- This piece closes the floor under a robot vacuum's right wheel motor and carries the pivot of the sprung wheel arm.
- Datum: floor under the body's centre; nose −y, right −x; mm.
- It fills an opening in the underside, x −67.85 to −129.15, y −64.85 to −21.05, with a tapering tab to the rim at its front outer corner. The surrounding skin is 10 above the floor and rises toward the rim. The side brush turns about (−97, −86.5); within 34.5 of that axis the skin is dished up to clear it, to about 17.7 above the floor at the opening's front edge.
- The arm's sleeve, 6.8 across, lies between x = −87.9 and −114.1. It turns on a 3 x 35 steel pin at y −46.5, z 18.
- The arm drops 27°. Its gear case, x −112.5 to −128.5, then comes down through the skin from about y = −28 rearward. The tyre spans x −95 to −112 and starts at y = −29.
- Load at the pivot: up to 25 N, from the spring, the drive and half the robot's weight. The spring pulls the arm at x = −128.
- A 13 mm speaker sits behind the skin at (−75, −32.5) and must be heard.
- Dust and damp; 150,000 a year.

Putting the pivot on the cover lets the arm and cover be fitted as one unit from below. It is injection moulded in ABS with a 2 mm skin, and leaves a 0.3 mm seam to its opening.

Two ears, about 4.4 mm thick at the pivot, stand outside the ends of the sleeve with about 0.7 mm of play in all. Their bores are 2.95 mm, so the 3 mm pin is a press fit, with about 1.8 mm of plastic over it. The spring pulls outside both ears, 43 mm from the middle of the inner one, and the ears' middles are 31 mm apart. So the outer ear takes more than the pull itself, and the inner one is pressed the other way. If all 25 N acted at the spring, the outer ear would take 25 x 43 / 31 = 35 N, on 3.8 mm of the pin. The pressure on its bore is then 35 / (3 x 3.8) = 3.1 MPa, which ABS bears easily. A 1.8 mm rib joins the ears. One slide in the mould cores both bores, which keeps them in line.

Nineteen 1 mm holes let the speaker's sound out and keep coarse dirt from it. Three 2.2 mm screws hold the cover to the deck.

CAD program (CadQuery, mm):

```python
"""Right wheel cover."""

import math
import cadquery as cq

WALL = 2
DRAFT = 1
SEAM = 0.3
THIN_BLEND = 0.8
CLEAR, HEAD = 2.5, 4.6  # thread-forming screws
FRONT_R = 160
BELLY, NOSE, BAND = 10, 18.5, 21  # heights of the underside, of the ramp's lip and of the rim band
DECK = 23
NOSE_RAMP_R, SIDE_RAMP_R, STEP_R, BAND_R, WING_R = 96, 126, 140, 147.8, 154.2
NOSE_RAMP_ARC = 48
SIDE_RAMP_ARC = 73.5
WHEEL_COVER_SCREWS = [(74.5, -59, 12.6), (88, -25.5, 12.6), (134, -54.5, BAND)]
SEAT = 1.7  # plastic under a screw's head
WHEEL_COVER = (68, -64.7, -21.2)  # inner, front and rear edge
WELL_X, WELL_Y = (92.5, 111.5, 132.6), (-42.4, -32.3)
SPEAKER = (-75, -32.5)
SPEAKER_HOLE_PITCH = 2
ARM_PIVOT = (-46.5, 18)
PIVOT_EARS = ((83, 87.7), (114.4, 119))
SIDE_BRUSH = (97, -86.5)
DISH_R = 34.5
DISH_TOP = 19


def turned(*profile, angle=360):
    """A profile in radius and height, revolved about the robot's axis."""
    return cq.Workplane("XZ").polyline(profile).close().revolve(angle, (0, 0), (0, 1))


def ramp(foot, half_arc, lift):
    solid = turned(
        (foot, 0), (FRONT_R, 0), (FRONT_R, NOSE + lift), (STEP_R, NOSE + lift), (foot, BELLY + lift),
        angle=2 * half_arc,
    )
    return solid.rotate((0, 0, 0), (0, 0, 1), -90 - half_arc)


def belly(w):
    """The body below the deck, less a wall of w."""
    body = turned(
        (0, BELLY + w), (SIDE_RAMP_R + 1, BELLY + w), (WING_R - w, NOSE + 1 + w), (WING_R - w + 0.1, DECK + w), (0, DECK + w)
    )
    body = body.cut(ramp(SIDE_RAMP_R, SIDE_RAMP_ARC + w / 2, w))
    body = body.cut(ramp(NOSE_RAMP_R, NOSE_RAMP_ARC + w / 2, w))
    # Rim band, under which the bumper's strip slides
    top = BAND + 3 * w
    slope = (top - BELLY) * math.tan(math.radians(0.6))
    body = body.cut(turned((STEP_R - w, BELLY), (FRONT_R + 5, BELLY), (FRONT_R + 5, top), (STEP_R - w + slope, top)))
    body = body.cut(cq.Workplane("XY").circle(FRONT_R + 5).circle(BAND_R).extrude(30))
    # Dish for the side brush
    dish = (
        cq.Workplane("XZ", origin=(*SIDE_BRUSH, 0))
        .moveTo(0, DISH_TOP + w)
        .lineTo(13, DISH_TOP + w)
        .tangentArcPoint((DISH_R + 1, BELLY + w - 1), relative=False)
        .lineTo(DISH_R + 1, 0)
        .lineTo(0, 0)
        .close()
        .revolve(360, (0, 0), (0, 1))
    )
    return body.cut(dish)


outside = belly(0)

# The skin, with bosses round the sunk screws
seat = WHEEL_COVER_SCREWS[0][2]
sunk = [(x, y) for x, y, z in WHEEL_COVER_SCREWS if z < BAND]
bosses = (
    cq.Workplane("XY", origin=(0, 0, 9))
    .pushPoints(sunk)
    .circle((HEAD + 3) / 2)
    .extrude(seat + SEAT - 9, taper=DRAFT)
)
cover = outside.cut(belly(WALL).cut(bosses))

# Outline of the wheel cover
x, front, rear = WHEEL_COVER[0] + SEAM / 2, WHEEL_COVER[1] + SEAM / 2, WHEEL_COVER[2] - SEAM / 2
blank = (
    cq.Workplane("XY")
    .moveTo(x, rear - 13)
    .lineTo(x, front + 8)
    .tangentArcPoint((x + 8, front), relative=False)
    .lineTo(FRONT_R, front)
    .lineTo(FRONT_R, -60 - SEAM / 2)
    .lineTo(129 - SEAM / 2, -50.5 - SEAM / 2)
    .lineTo(129 - SEAM / 2, rear)
    .lineTo(x + 13, rear)
    .tangentArcPoint((x, rear - 13), relative=False)
    .close()
    .extrude(30)
)
cover = cover.intersect(blank)

# Wheel well
inner_x, arm_x, outer_x = WELL_X
arm_y, tyre_y = WELL_Y
well = (
    cq.Workplane("XY")
    .moveTo(inner_x, 0)
    .lineTo(inner_x, tyre_y + 2)
    .tangentArcPoint((inner_x + 2, tyre_y), relative=False)
    .lineTo(arm_x - 1, tyre_y)
    .tangentArcPoint((arm_x, tyre_y - 1), relative=False)
    .lineTo(arm_x, arm_y + THIN_BLEND)
    .tangentArcPoint((arm_x + THIN_BLEND, arm_y), relative=False)
    .lineTo(outer_x, arm_y)
    .lineTo(outer_x, 0)
    .close()
    .extrude(30)
)
cover = cover.cut(well)

# Screw holes
heads = cq.Workplane("XY", origin=(0, 0, seat - 9)).pushPoints(sunk).circle((HEAD + 0.2) / 2).extrude(9, taper=DRAFT)
holes = cq.Workplane("XY").pushPoints([(sx, sy) for sx, sy, _ in WHEEL_COVER_SCREWS]).circle(CLEAR / 2).extrude(30)
cover = cover.cut(heads).cut(holes)

# Ears for the arm's pivot pin, and a rib between them
y, z = ARM_PIVOT
ear_r = 3.3
foot_z = BELLY + 1.5
rear_a = math.atan2(foot_z - z, 3.6) + math.acos(ear_r / math.hypot(3.6, foot_z - z))
front_a = math.atan2(foot_z - z, -8) - math.acos(ear_r / math.hypot(8, foot_z - z))
ear = (
    cq.Workplane("YZ", origin=(70, 0, 0))
    .moveTo(y - 8, foot_z)
    .lineTo(y + 3.6, foot_z)
    .lineTo(y + ear_r * math.cos(rear_a), z + ear_r * math.sin(rear_a))
    .threePointArc((y, z + ear_r), (y + ear_r * math.cos(front_a), z + ear_r * math.sin(front_a)))
    .close()
    .extrude(60)
)
for x0, x1 in PIVOT_EARS:
    block = (
        cq.Workplane("XY", origin=((x0 + x1) / 2, y - 2, BELLY + 1))
        .rect(x1 - x0, 14)
        .extrude(29 - BELLY, taper=DRAFT)
    )
    cover = cover.union(block.intersect(ear))
x0, x1 = PIVOT_EARS[0][0] + 1, PIVOT_EARS[1][1] - 1
rib = (
    cq.Workplane("XY", origin=((x0 + x1) / 2, y - 5.1, foot_z))
    .rect(x1 - x0, 1.8)
    .extrude(z - 1 - foot_z, taper=DRAFT)
)
cover = cover.union(rib)

# Inside corners behind the rib: along the floor, and up the ears
floor = BELLY + WALL
x0, x1 = PIVOT_EARS[0][0] + 0.5, PIVOT_EARS[1][0] + 1
along_floor = cq.selectors.BoxSelector((x0, y - 4.4, floor - 0.1), (x1, y + 3.7, floor + 0.1))
up_ears = cq.selectors.BoxSelector((x0, y - 4.4, floor + 1), (x1, y - 4.1, z - 2))
cover = cover.edges(along_floor + up_ears).fillet(THIN_BLEND)
cover = cover.intersect(outside)

cover = cover.mirror("YZ")

# Speaker holes
rows = [(SPEAKER_HOLE_PITCH * (i + j % 2 / 2), SPEAKER_HOLE_PITCH * j * 0.87) for i in range(-3, 3) for j in range(-2, 3)]
speaker = (
    cq.Workplane("XY", origin=(*SPEAKER, 0))
    .pushPoints([(u, v) for u, v in rows if math.hypot(u, v) < 4.2])
    .circle(0.5)
    .extrude(30)
)
cover = cover.cut(speaker)

# Pivot bore
bore = cq.Workplane("YZ").moveTo(*ARM_PIVOT).circle(2.95 / 2).extrude(-(PIVOT_EARS[1][1] + 0.5))
result = cover.cut(bore)
```
